- First reduction after the motor in a small wheel drive, passing torque on to a second gear.
- Datum: the gear case's motor face, heights in mm. All teeth are module 0.5, 20°.
- Driven by a nylon pinion: 10 teeth, shift +0.35, 13.5 mm away, from 1.7 to 5.4. Reduction 4.4:1.
- Drives a nylon wheel: 44 teeth, shift −0.35, 14 mm away, from 5.7 to 8.7. Reduction 3.67:1.
- Runs on a fixed, hardened 2 mm pin. The pin's boss is 4.4 mm across and ends at 3.4; a cover boss starts at 9.3. The case's floor is at 1.8; round the pin's boss it has a groove for the gate mark, 9 mm across and 0.45 mm deep.
- About 1,000 rpm; up to 0.04 N m when the wheel stalls. Greased once, for 500 hours.
- Two per product, 100,000 a year.

The ratios and centre distances call for a 44-tooth wheel and a 12-tooth pinion, moulded as one acetal piece. Acetal runs well against the nylon on both sides and on a steel pin.

Twelve teeth would be undercut without a profile shift of about 0.3, so the pinion has +0.35 and the wheel −0.35, which keeps the centres standard. Each tooth is thinned by 0.045 mm for play.

The wheel's teeth are 3 mm wide. The pinion is 4 mm long and covers its mate fully. At stall it carries 0.04 N m / 3 mm = 13 N, or 25 MPa over 3 mm with a form factor of 0.35.

A counterbore of 4.9 mm drops the gear over the pin's boss. This leaves 5.6 mm of bore, 2.2 mm wide, and 0.15 mm of end play at each side. A 1 mm recess thins the web, and the gate is on the flat face, 3.5 mm from the axis, where its mark runs in the case's groove. Beyond 4.5 mm the mark would have only 0.3 mm to the floor, or 0.15 mm once the end play is taken up.

CAD program (CadQuery, mm):

```python
"""First gear."""

import math
import cadquery as cq

PIN_RUN = 2.2
WHEEL_STAGES = [(0.5, 10, 44), (0.5, 12, 44), (0.6, 12, 50)]  # module, pinion, wheel: 67 to 1
SHIFT, BACKLASH = 0.35, 0.09  # profile shift of the pinions; thinning of each tooth, in modules
GEAR_LEVELS = [(2.1, 5.1), (5.7, 8.7), (9.6, 13.4)]  # the drive's three large wheels, from and to, over the case's motor face; the first is this part's


def cos(degrees):
    return math.cos(math.radians(degrees))


def sin(degrees):
    return math.sin(math.radians(degrees))


def tan(degrees):
    return math.tan(math.radians(degrees))


def polar(r, angle):
    return r * cos(angle), r * sin(angle)


def teeth(module, count, shift, z):
    """Involute spur teeth of 20 degrees, the first on +x; a closed outline at height z."""
    pitch = module * count / 2
    base, tip, root = pitch * cos(20), pitch + module * (0.95 + shift), pitch - module * (1.25 - shift)
    involute = lambda a: math.degrees(math.tan(a) - a)
    half = lambda r: math.degrees(math.pi / 2 + 2 * shift * tan(20) - BACKLASH) / count + involute(math.radians(20)) - involute(math.acos(min(base / r, 1)))
    foot = max(base, root)
    waist = foot + 0.45 * (tip - foot)
    outline = cq.Workplane("XY", origin=(0, 0, z))
    for k in range(count):
        at = lambda r, side: polar(r, k * 360 / count + side * half(r))
        outline = outline.lineTo(*at(root, -1)) if k else outline.moveTo(*at(root, -1))
        outline = (
            outline.lineTo(*at(foot, -1))
            .threePointArc(at(waist, -1), at(tip, -1))
            .lineTo(*at(tip, 1))
            .threePointArc(at(waist, 1), at(foot, 1))
            .lineTo(*at(root, 1))
        )
    return outline.close()


# A wheel and the next stage's pinion in one moulding, to run on a pin
wheel, pinion = WHEEL_STAGES[0], WHEEL_STAGES[1]
low, near = GEAR_LEVELS[0]
high = GEAR_LEVELS[1][1] + 0.45

gear = teeth(wheel[0], wheel[2], -SHIFT, low).extrude(near - low)
gear = gear.union(teeth(pinion[0], pinion[1], SHIFT, near).extrude(high - near))

# Recess in the wheel's face, around the pinion
recess = (
    cq.Workplane("XY", origin=(0, 0, near))
    .circle(wheel[0] * (wheel[2] - 8) / 2)
    .circle((pinion[0] * pinion[1] + 3.5) / 2)
    .extrude(-1)
)

# Stepped bore for the pin, with a lead-in at both mouths
size = 0.3
step = low + 1.45
bore = (
    cq.Workplane("XZ")
    .polyline([
        (0, low),
        (4.9 / 2, low),
        (4.9 / 2, step),
        (PIN_RUN / 2 + size, step),
        (PIN_RUN / 2, step + size),
        (PIN_RUN / 2, high - size),
        (PIN_RUN / 2 + size, high),
        (0, high),
    ])
    .close()
    .revolve(360, (0, 0, 0), (0, 1, 0))
)

result = gear.cut(recess).cut(bore)
```
